- Side rail of an overhead cable ladder; two face each other and carry ten rungs.
- Datums: underside, mid-length.
- Existing splices fit rails 38.1 mm high, 9.53 mm thick.
- Rung ends: 38.1 mm wide, 20.3 mm high, undersides 10 mm up. One M8 screw, 22.15 mm up, draws each against the rail's inner face; its head bears outside on a 14 mm ring.
- Standard rungs sit at 304.8 mm pitch, symmetric about mid-length. Freed rungs must slide, stay captive and be refixed in 25.4 mm steps. They mustn't roll on their screws, or drop if a joint slips.
- Ground lug: two 5/16 in bolts, 25.4 mm apart.
- Load: 295 N per rung, or 344 N on two neighbours moved apart by 101.6 mm each and 246 N on the next; supports 1.524 m apart. No yield at 1.5 times; sag under 14 mm.
- Length: 2.7 to 3.4 m.
- Indoors.
- 40,000 a year.

The outline is fixed, so the strip must supply the stiffness. At 2.3 mm it would sag about 15 mm, which misses the limit by 1 mm. That is also nearly the thickest that fits in S550MC, as two bends with inside radii of one thickness fill 9.2 of the 9.53 mm. So I chose 2.6 mm S460MC, which takes inside radii of 1.5 mm.

In the same outline it raises the second moment of area from 22,000 to 24,800 mm⁴, so the rail sags about 15 × 22.0 / 24.8 = 13.3 mm. Stress at a hole is about 249 MPa, so it yields at 1.8 times the load; S355 would yield at 1.4 times, short of 1.5. I ask the rungs' designer to cut them to 375.8 mm, 0.6 mm shorter than for 2.3 mm strip, to keep 381 mm over the rails.

At 121 km a year the rail is punched flat, roll formed and powder coated. A 7 mm lip 0.8 mm above the rung stops it rolling. The lower flange curls back into a ledge 0.4 mm below the rung, which catches it if the joint slips. Lip and ledge run the full length, so a freed rung slides captive.

One row of 119 holes at 25.4 mm serves screws and lug. They are 9 mm across; the ten at standard rung positions are square, as marks. The row is symmetric, so one piece fits either side.

The model, in FreeCAD:

```python
"""Stringer. Along x, the web's outer face on y = 0, the slot toward +y."""

import FreeCAD as App
import Part
from FreeCAD import Vector

INCH = 25.4
LENGTH = 119.5 * INCH
RUNGS = 10
RUNG_PITCH = 12 * INCH
RUNG_H = 20.3
BORE_RISE = 2  # over the rung's middle: a rung or stringer that is upside down takes no screw
STRINGER_H, STRINGER_W = 1.5 * INCH, 0.375 * INCH
STRIP_T = 2.6  # at 2.3 the rail would sag 1 mm too far
BEND_R = 1.5  # inside; S460MC takes it at this thickness
LIP = 7  # turned down over the rung's head, which it keeps from rolling
LEDGE_W = 4.7  # curled in under the rung's keel; the foot stays open to the wash
KEEL_PLAY, LIP_PLAY = 0.4, 0.8  # before coating; the slit edge of the lip strays the most
HOLES = 119
HOLE_PITCH = INCH  # also takes a ground strap's two-hole lug, 5/16 in on 1 in centres, bonded on site by toothed nuts in the slot
HOLE = 9  # M8 clearance, round or square
SQUARE_R = 1
LEDGE_H = STRINGER_H - LIP - LIP_PLAY - RUNG_H - KEEL_PLAY
RUNG_Z = LEDGE_H + KEEL_PLAY + RUNG_H / 2
HOLE_Z = RUNG_Z + BORE_RISE
LIP_Z = STRINGER_H - LIP
STRIP_OUTLINE = [
    (STRINGER_W - LEDGE_W, LEDGE_H),
    (STRINGER_W, LEDGE_H),
    (STRINGER_W, 0),
    (0, 0),
    (0, STRINGER_H),
    (STRINGER_W, STRINGER_H),
    (STRINGER_W, LIP_Z),
    (STRINGER_W - STRIP_T, LIP_Z),
    (STRINGER_W - STRIP_T, STRINGER_H - STRIP_T),
    (STRIP_T, STRINGER_H - STRIP_T),
    (STRIP_T, STRIP_T),
    (STRINGER_W - STRIP_T, STRIP_T),
    (STRINGER_W - STRIP_T, LEDGE_H - STRIP_T),
    (STRINGER_W - LEDGE_W, LEDGE_H - STRIP_T),
]
HOLE_X = [(i - (HOLES - 1) / 2) * HOLE_PITCH for i in range(HOLES)]
RUNG_X = [(i - (RUNGS - 1) / 2) * RUNG_PITCH for i in range(RUNGS)]
ROUND_X = [x for x in HOLE_X if all(abs(x - square) > HOLE for square in RUNG_X)]


def off_lip_end(edge):
    """The lip's slit end stays sharp."""
    return abs(edge.CenterOfMass.z - LIP_Z) > STRIP_T / 2


def bend_edges(shape, *ys):
    """The lengthwise edges at the given y, which become bends."""
    return [
        edge
        for edge in shape.Edges
        if abs(edge.CenterOfMass.x) < 1
        and any(abs(edge.CenterOfMass.y - y) < 0.01 for y in ys)
        and off_lip_end(edge)
    ]


points = [Vector(-LENGTH / 2, y, z) for y, z in STRIP_OUTLINE]
outline = Part.makePolygon(points + points[:1])
stringer = Part.Face(outline).extrude(Vector(LENGTH, 0, 0))
# inside of the bends, then outside
stringer = stringer.makeFillet(BEND_R, bend_edges(stringer, STRIP_T, STRINGER_W - STRIP_T))
stringer = stringer.makeFillet(BEND_R + STRIP_T, bend_edges(stringer, 0, STRINGER_W))

round_holes = [
    Part.makeCylinder(HOLE / 2, STRIP_T, Vector(x, 0, HOLE_Z), Vector(0, 1, 0))
    for x in ROUND_X
]
# square holes under the screw heads mark the standard rung positions
square_holes = []
for x in RUNG_X:
    square = Part.makeBox(HOLE, STRIP_T, HOLE, Vector(x - HOLE / 2, 0, HOLE_Z - HOLE / 2))
    corners = [edge for edge in square.Edges if abs(edge.CenterOfMass.y - STRIP_T / 2) < 0.01]
    square_holes.append(square.makeFillet(SQUARE_R, corners))

result = stringer.cut(round_holes + square_holes)
Part.show(result)
```
